Atop one upright of a satellite stand sits the bearing block for the tilting cradle. It also guides the pin that locks the tilt.

Measure x outward from the upright's axis, z up from its top end.

- Upright: steel pipe, 42 mm outside, its inside sealed below by welds.
- Pivot pin: 15.94 mm shank along x at z = 83, ending at x = 4.3. It may slide but not turn; an M10 dog-point screw from above, at x = −16, keys it.
- Outboard of the pin: a 20 mm spring stack 8.9 mm high, then an M10 screw head 10 mm high. Neither may stand proud. They pull with 11 kN.
- Inboard: a friction washer, 40 mm across and 4 mm thick, against a cheek whose face is at x = −28.
- Locking pin: 8 mm, with an M10 thread 4 to 25 mm from its knob's shoulder, which stops at x = 25. Its axis is at z = 39; it carries 3.3 kN.
- Two a year.

One solid piece has to hold two parallel bores and close the top of a pipe. I saw it from 50 mm square S235 bar, 105 mm long. It is welded to the upright first and bored afterwards, so weld distortion doesn't move the bores.

The 16 mm pivot bore is reamed. Outboard it opens into a recess 20.5 mm wide and 19 mm deep, enough for 8.9 mm of springs and the 10 mm head. Inboard, a 41 mm spot face, 1 mm deep, gives the washer a true face at x = −24.

The locking pin's hole is threaded M10 from outside, then reamed to 8 mm. The last 17.5 mm guide the pin: 3.3 kN / (8 × 17.5) = 24 MPa on average.

A tapped hole from the top breaks into the pivot bore for the keying screw. A 4 mm vent, drilled before the welding, runs from the underside to one flank and lets hot air out of the pipe.

The part in CadQuery (millimetres):

```python
"""Index block."""

import cadquery as cq

BLOCK_W, BLOCK_Z, BLOCK_H, BLOCK_VENT_Z, BLOCK_VENT_D = 50, 840, 105, 12, 4
PIVOT_Z = 923
PIVOT_D = 16
SPOT_FACE = (41, 1)
BRAKE_RECESS = (20.5, 19)
PIVOT_KEY_X = -16
INDEX_R = 44
INDEX_D = 8
INDEX_THREAD = 10
INDEX_THREAD_L = 25
PITCH = {2: 0.4, 3: 0.5, 4: 0.7, 5: 0.8, 6: 1, 8: 1.25, 10: 1.5, 12: 1.75}
DOG_SCREW = (10, 16, 7, 5)  # thread, length, diameter and length of its point
LEAD_IN = 0.4  # for what is pressed or slid into a hole

BLOCK_PIVOT = PIVOT_Z - BLOCK_Z

piece = cq.Workplane("XY").box(BLOCK_W, BLOCK_W, BLOCK_H, centered=(True, True, False))

# Spot face and pivot bore, with the lead-in at the spot face
piece = (
    piece.copyWorkplane(cq.Workplane("YZ", origin=(-BLOCK_W / 2, 0, BLOCK_PIVOT)))
    .circle(SPOT_FACE[0] / 2)
    .cutBlind(SPOT_FACE[1])
    .copyWorkplane(cq.Workplane("YZ", origin=(BLOCK_W / 2, 0, BLOCK_PIVOT)))
    .circle(PIVOT_D / 2)
    .cutThruAll()
    .faces("|X")
    .faces("<X[1]")
    .edges(cq.selectors.RadiusNthSelector(0))
    .chamfer(LEAD_IN)
)

# Brake recess
piece = (
    piece.copyWorkplane(cq.Workplane("YZ", origin=(BLOCK_W / 2, 0, BLOCK_PIVOT)))
    .circle(BRAKE_RECESS[0] / 2)
    .cutBlind(-BRAKE_RECESS[1])
)

# Tapped hole for the dog screw
piece = (
    piece.copyWorkplane(cq.Workplane("XY", origin=(PIVOT_KEY_X, 0, BLOCK_H)))
    .circle(DOG_SCREW[0] / 2)
    .cutBlind(-(BLOCK_H - BLOCK_PIVOT - 4))
)

# Vent, in from the side and up from below
piece = (
    piece.copyWorkplane(cq.Workplane("XZ", origin=(0, -BLOCK_W / 2, BLOCK_VENT_Z)))
    .circle(BLOCK_VENT_D / 2)
    .cutBlind(-(BLOCK_W / 2 + BLOCK_VENT_D))
    .copyWorkplane(cq.Workplane("XY"))
    .circle(BLOCK_VENT_D / 2)
    .cutBlind(BLOCK_VENT_Z)
)

# Index bore: thread, its tapping drill and the reamed hole
index_mouth = cq.Workplane("YZ", origin=(BLOCK_W / 2, 0, BLOCK_PIVOT - INDEX_R))
piece = (
    piece.copyWorkplane(index_mouth)
    .circle(INDEX_THREAD / 2)
    .cutBlind(-(INDEX_THREAD_L + 3))
    .copyWorkplane(index_mouth)
    .circle((INDEX_THREAD - PITCH[INDEX_THREAD]) / 2)
    .cutBlind(-(INDEX_THREAD_L + 3 + 3 * PITCH[INDEX_THREAD]))
    .copyWorkplane(index_mouth)
    .circle(INDEX_D / 2)
    .cutThruAll()
)

result = piece
```
